Two of these, facing each other, grip a bare conductor of 6 to 20 mm in an earthing hook and take fault current from it.
- Datum: the pivot pin, 4 mm across and 20 mm long. Its middle 8 mm sits in a fixed eye of 4 mm radius. The jaw's centre line is 23.6 mm away.
- At rest the tip lies on a stop, 2 mm from the centre line and 70 to 72 mm up.
- A fixed seat, 5 mm thick, stands in the middle plane from 60 mm up. A seated conductor's centre is 58 mm up (20 mm size) to 67 mm (6 mm size).
- A spring pushes on the back, 67 mm up, with 25 to 50 N. Opening is 9.7° at most.
- A copper shunt, 20 mm wide, is brazed to the back over 8 mm, beyond 10 mm from the pin.
- The pair shares 4.6 kA for 1 s.
- The conductor must wedge its way in, yet not slip out.
- 30,000 a year.

Brass conducts, slides on the strands and bends well, and 30,000 a year suits a progressive die. The strip is 20 × 2 mm throughout.

From the pin, a straight heel leans in and gives the shunt a flat. A long sweep of 140 mm radius then forms the wedge that a conductor pushes open. Near the top the strip bulges 0.9 mm toward the centre line. This waist closes under a thin conductor, and its short ramps let the conductor pass in both directions.

The tip has a slot, 6.5 mm wide and 14 mm deep, that clears the fixed seat by 0.75 mm a side. It leaves 27 mm² of brass. With 2.3 kA in each tongue, that warms by about 145 °C in a second.

The lower end curls round the pin with a 2.2 mm inside radius, no tighter than the strip's thickness. An 8.6 mm notch splits it into two knuckles, one on each side of the eye.

The part in build123d (millimetres):

```python
"""Tongue. The origin is on the jaw's centre line, 55.7 mm up from the pivot pin; the line's top leans 5 degrees from z toward -x.
The pin's axis runs along y, through x = -18.7, z = -57.6."""

from build123d import *

FLARE = 10
HOOK_DEPTH = 20
SADDLE_W = 4
EYE_DEPTH = 8
TONGUE_T, TONGUE_W = 2, HOOK_DEPTH
TONGUE_TOP, TONGUE_TIP, SWEEP_R, SWEEP, TONGUE_HEEL = 16, 12.5, 140, 15, 19.5
RAMP, RAMP_L, LAND, LAND_L, WAIST_R = 10, 4.5, 9, 2, 2  # the waist closes under the conductor: a greased 6 to 20 mm lifts out at 33 to 60 N
FORK_W, FORK_L, FORK_R = 6.5, 14, 1  # tongue and spring straddle the V seat
KNUCKLE_R, KNUCKLE, NOTCH_W, NOTCH_AT, TIP_R = 2.2, 280, EYE_DEPTH + 0.6, 7, 2
HEEL_LEAN = LAND + SWEEP - FLARE / 2
DOWN = (Align.CENTER, Align.CENTER, Align.MAX)
TONGUE_START = Vector(-(SADDLE_W + TONGUE_T) / 2, TONGUE_TOP).rotate(Axis.Z, FLARE / 2)
TONGUE_PATH = [TONGUE_TIP, (WAIST_R + TONGUE_T / 2, RAMP), RAMP_L, (WAIST_R + TONGUE_T / 2, -RAMP - LAND), LAND_L,
               (SWEEP_R - TONGUE_T / 2, -SWEEP), TONGUE_HEEL, (KNUCKLE_R + TONGUE_T / 2, -KNUCKLE)]


def strip_line(start, heading, path):
    """The lines and arcs of a bent strip, end to end."""
    ahead, edges = Vector(1, 0).rotate(Axis.Z, heading), []
    for move in path:
        with BuildLine(mode=Mode.PRIVATE):
            edge = JernArc(start, ahead, *move) if isinstance(move, tuple) else Line(start, start + ahead * move)
        start, ahead = edge @ 1, edge % 1
        edges.append(edge.edge())
    return edges


TONGUE_LINE = strip_line(TONGUE_START, FLARE / 2 - 90, TONGUE_PATH)
PIVOT_X, PIVOT_Z, _ = TONGUE_LINE[-1].arc_center
PIVOT = Pos(PIVOT_X, 0, PIVOT_Z)


def fork(end, outward, length):
    """The slot in a strip's end."""
    with BuildPart(mode=Mode.PRIVATE) as slot:
        with BuildSketch(Plane((end.X, 0, end.Y), (0, 1, 0), (outward.Y, 0, -outward.X))):
            RectangleRounded(FORK_W, 2 * length, FORK_R)
        extrude(amount=2 * TONGUE_T, both=True)
    return slot.part


with BuildPart() as tongue:
    with BuildSketch(Plane.XZ):
        trace(TONGUE_LINE, TONGUE_T)
    extrude(amount=TONGUE_W / 2, both=True)
    tip = tongue.edges().filter_by(lambda edge: abs(edge.length - TONGUE_T) < 0.01).sort_by(Axis.Z)[-2:]
    fillet(tip, TIP_R)
    add(fork(TONGUE_START, TONGUE_LINE[0] % 0, FORK_L), mode=Mode.SUBTRACT)
    with Locations(PIVOT * Rot(Y=HEEL_LEAN) * Pos(Z=NOTCH_AT)):  # the notch straddles the hook's eye
        Box(3 * NOTCH_AT, NOTCH_W, 3 * NOTCH_AT, align=DOWN, mode=Mode.SUBTRACT)

result = tongue.part
```
